A bench-mounted pointing stage stands on this block, which also houses its wiring. Sixty are needed a year. Datum: centre of the underside, front toward −y, mm.

- Below lies a base plate with M6 screws coming up at (±83, ±85) and two 6 mm pins at (±86, 0), standing 6 proud.
- Above, at z = 58, lies the stage's floor plate. Its M6 screws come down at (±75, ±25) and (±25, ±75). It is located by 6 mm pins at (±40, −60).
- Leads drop through a 44 × 12 slot in that plate, centred at (0, 0). They need a service loop about 120 wide, and leave through the front at y = −100 to three connectors at x = −40, 0 and 40, z = 20, each 20 wide.
- Load: 400 N down, up to 60 off centre, and a 60 N m front-to-back moment.
- Dry indoor laboratory.

The block must be stiff at the bolts and hollow in the middle. At 60 a year I mill it from 6061-T6 and anodise it black; a casting would need a pattern.

The body is 196 × 200 × 45 mm, with a 180 mm round riser 13 mm high that brings the top to 58. A 150 mm square room, 33 deep, is milled from below. It holds the service loop and leaves side walls 23 mm thick for the lower screws and pins. Its corners have a 25 mm radius.

The roof under the riser is 25 mm thick. The upper M6 holes are drilled 16 deep, so 9 mm stays closed beneath them. The 60 N m moment over the outer rows, 150 mm apart, is 400 N, shared by two screws.

A 110 mm bore passes the leads from the slot. The front window is 104 wide, which spans the three connectors with 2 mm to spare at each end. Of the two lower pin holes, one is round and the other a slot, so the pitches needn't agree exactly.

The part in build123d (millimetres):

```python
"""Pedestal."""

import math
from collections import namedtuple
from build123d import *

Thread = namedtuple("Thread", "d pitch drill clear head counterbore key")
M6 = Thread(6, 1, 5, 6.6, 10, 11, 5)
TAP_RUNOUT = 2  # pitches of drilled hole under a blind thread
EDGE = 0.5  # chamfer on body, riser and bore
PIN_LEAD = 0.3
DOWEL_D, DOWEL_L, DOWEL_IN = 6, 16, 10  # ISO 8734; DOWEL_IN is pressed in
SLIP, PRESS = 0.02, 0.03  # a pin's loose hole is reamed so much larger, and its tight one so much smaller
PIN_ROOM = 1  # under a pin in a blind hole
PIN_SLOT = 1  # a pin's slot is so much longer toward the other pin, so that the pitches needn't agree


def grid(xs, ys):
    return [(x, y) for x in xs for y in ys]


def both(*sizes):
    return [side * size for size in sizes for side in (-1, 1)]


WIDTH = 200  # front to back
BOLT_FAR, BOLT_NEAR = 75, 25  # the M6 screws of the stage's floor plate
EIGHT_BOLTS = grid(both(BOLT_FAR), both(BOLT_NEAR)) + grid(both(BOLT_NEAR), both(BOLT_FAR))
BASE_W = 196
BASE_R = 10
PEDESTAL_H, RISER_H = 45, 13
RISER_D, RISER_BORE = 180, 110
ROOM_W, ROOM_R, ROOM_H = 150, 25, 33  # wiring room in the pedestal
WINDOW_W = 104  # from the room to the connectors
PEDESTAL_SCREWS = grid(both(83), both(85))
PEDESTAL_DOWELS = grid(both(86), [0])
RISER_DOWELS = grid(both(40), [-60])
FRAME_TAP = 14  # depth of the upper M6 threads
BELOW = (Align.CENTER, Align.CENTER, Align.MAX)


def on_face(out, level, spots):
    """Places on the face that looks along out ("+Z", "-Y", ...) at that level; spots give the other two coordinates."""
    k, sign = "XYZ".index(out[1]), 1 if out[0] == "+" else -1
    return [Plane(origin=(*spot[:k], level, *spot[k:]), z_dir=[sign * (i == k) for i in range(3)]).location for spot in spots]


def holes(places, d, depth, lead=0):
    with Locations(*places):
        Cylinder(d / 2, depth, align=BELOW, mode=Mode.SUBTRACT)
        if lead:
            Cone(d / 2, d / 2 + lead, lead, align=BELOW, mode=Mode.SUBTRACT)


def tapped_holes(places, size, depth):
    """Blind threads of that depth."""
    holes(places, size.d, depth)
    holes(places, size.drill, depth + TAP_RUNOUT * size.pitch)


def pressed_pin_holes(places, d=DOWEL_D, depth=DOWEL_IN + PIN_ROOM):
    holes(places, d - PRESS, depth, PIN_LEAD)


def loose_pin_holes(places, d=DOWEL_D, depth=DOWEL_L - DOWEL_IN + PIN_ROOM):
    holes(places, d + SLIP, depth, PIN_LEAD)


def pin_slot(places, d, depth):
    """A slot at the second place that points at the first."""
    hole, slot = (Plane(place) for place in places)
    with BuildSketch(Plane(slot.origin, hole.origin - slot.origin, slot.z_dir)) as way:
        SlotOverall(d + SLIP + PIN_SLOT, d + SLIP)
    extrude(way.sketch, amount=-depth, mode=Mode.SUBTRACT)
    with BuildSketch(Plane(slot.origin, hole.origin - slot.origin, slot.z_dir)) as mouth:
        SlotOverall(d + SLIP + PIN_SLOT + 2 * PIN_LEAD, d + SLIP + 2 * PIN_LEAD)
    extrude(mouth.sketch, amount=-PIN_LEAD, taper=45, mode=Mode.SUBTRACT)


def loose_pin_pair(places, d=DOWEL_D, depth=DOWEL_L - DOWEL_IN + PIN_ROOM):
    """A round hole, and a slot that points at it."""
    loose_pin_holes(places[:1], d, depth)
    pin_slot(places, d, depth)


def rounded_box(x0, x1, y0, y1, r=0):
    """Corners (x, y, radius), anticlockwise."""
    return [(x0, y0, r), (x1, y0, r), (x1, y1, r), (x0, y1, r)]


def outline(corners, plane=Plane.XY):
    """A sketch through corners (x, y, radius)."""
    with BuildSketch() as flat:
        Polygon(*[corner[:2] for corner in corners], align=None)
        for x, y, r in corners:
            if r:
                fillet(flat.vertices().sort_by_distance((x, y, 0))[0], r)
    return plane * flat.sketch


def plate(corners, z0, z1):
    """A plate with both its rims chamfered."""
    with BuildPart() as blank:
        extrude(outline(corners, Plane.XY.offset(z0)), amount=z1 - z0, dir=(0, 0, 1))
        rims = blank.edges().group_by(Axis.Z)
        chamfer(rims[0] + rims[-1], EDGE)
    add(blank.part)


def pocket(corners, z0, z1):
    extrude(outline(corners, Plane.XY.offset(z0)), amount=z1 - z0, dir=(0, 0, 1), mode=Mode.SUBTRACT)


def chamfered(corners):
    """The points (diameter, z) of a turned section whose corners are (diameter, z) or (diameter, z, chamfer)."""
    points = []
    for before, (d, z, *size), after in zip(corners[-1:] + corners[:-1], corners, corners[1:] + corners[:1]):
        for other in (before, after) if size else ():
            length = math.hypot((other[0] - d) / 2, other[1] - z)
            points.append((d + (other[0] - d) * size[0] / length, z + (other[1] - z) * size[0] / length))
        if not size:
            points.append((d, z))
    return points


def turned(corners, mode=Mode.ADD):
    revolve(outline([(d / 2, z, 0) for d, z in chamfered(corners)], Plane.XZ), axis=Axis.Z, mode=mode)


PEDESTAL_OUTLINE = rounded_box(*both(BASE_W / 2, WIDTH / 2), BASE_R)
ROOM_OUTLINE = rounded_box(*both(ROOM_W / 2, ROOM_W / 2), ROOM_R)
PEDESTAL_TAP = 11.5

top = PEDESTAL_H + RISER_H
with BuildPart() as pedestal:
    plate(PEDESTAL_OUTLINE, 0, PEDESTAL_H)
    turned([(0, PEDESTAL_H), (RISER_D, PEDESTAL_H), (RISER_D, top, EDGE), (0, top)])
    pocket(ROOM_OUTLINE, 0, ROOM_H)
    pocket(rounded_box(*both(WINDOW_W / 2), -WIDTH / 2, 0), 0, ROOM_H)
    holes(on_face("+Z", top, [(0, 0)]), RISER_BORE, top, EDGE)
    tapped_holes(on_face("+Z", top, EIGHT_BOLTS), M6, FRAME_TAP)
    pressed_pin_holes(on_face("+Z", top, RISER_DOWELS))
    tapped_holes(on_face("-Z", 0, PEDESTAL_SCREWS), M6, PEDESTAL_TAP)
    loose_pin_pair(on_face("-Z", 0, PEDESTAL_DOWELS))

result = pedestal.part
```
